A U-cup seals the piston rod of our air gripper, and something has to keep it in its hole. Datum: a shoulder in the aluminium housing, facing down into the cylinder. Below the shoulder is a 13 mm H7 seat, 1 mm deep. Above it, an 11 mm hole takes the 8 x 11 x 1.8 mm seal, lips down; the first 0.35 mm of this hole is a lead-in cone, 11.4 mm wide at the shoulder, where the outer lip would not seal. The seal's backing lies 2.4 mm above the datum. The 7.97 mm rod passes through, and the air must reach the lips. At the end of each opening stroke a rubber ring, 13 mm outside, hits the part from below with 141 N, or 410 N in a hard push on a fingertip. Fitting is from the cylinder side only; 3,000 a year.

Each opening stroke drives this part against the shoulder, so a press fit is enough and no thread or clip is needed. A 13.05 mm rim, 1 mm thick, fills the seat and ends level with the cylinder's end face.

A nose, 10.8 mm wide and 0.4 mm high, stands up into the seal's hole. It holds the outer lip beyond the lead-in cone and leaves 2.0 mm for the 1.8 mm seal, which stays free to spread.

The bore is 8.8 mm, so the rod clears it by 0.4 mm all round. Air reaches the lips through that gap, and the part never acts as a bearing.

It is turned complete from brass bar in one chucking and tumbled. Brass cuts cleanly, and the load is slight: 410 N on about 24 mm² of shoulder is 17 MPa.

The part in CadQuery (millimetres):

```python
"""Seal retainer, way up as fitted. z = 0 is the rim's lower face; the housing's shoulder, the datum, is at z = 1."""

import cadquery as cq

EDGE = 0.2
RETAINER_D = 13.05
RETAINER_ID = 8.8
RETAINER_T = 1
NOSE_D, NOSE_H = 10.8, 0.4  # keeps the seal's outer lip beyond the lead-in

result = (
    cq.Workplane("XY")
    .circle(RETAINER_D / 2)
    .extrude(RETAINER_T)
    .faces(">Z")
    .edges()
    .chamfer(EDGE)
    .faces(">Z")
    .workplane()
    .circle(NOSE_D / 2)
    .extrude(NOSE_H)
    .faces(">Z")
    .workplane()
    .hole(RETAINER_ID)
)
```
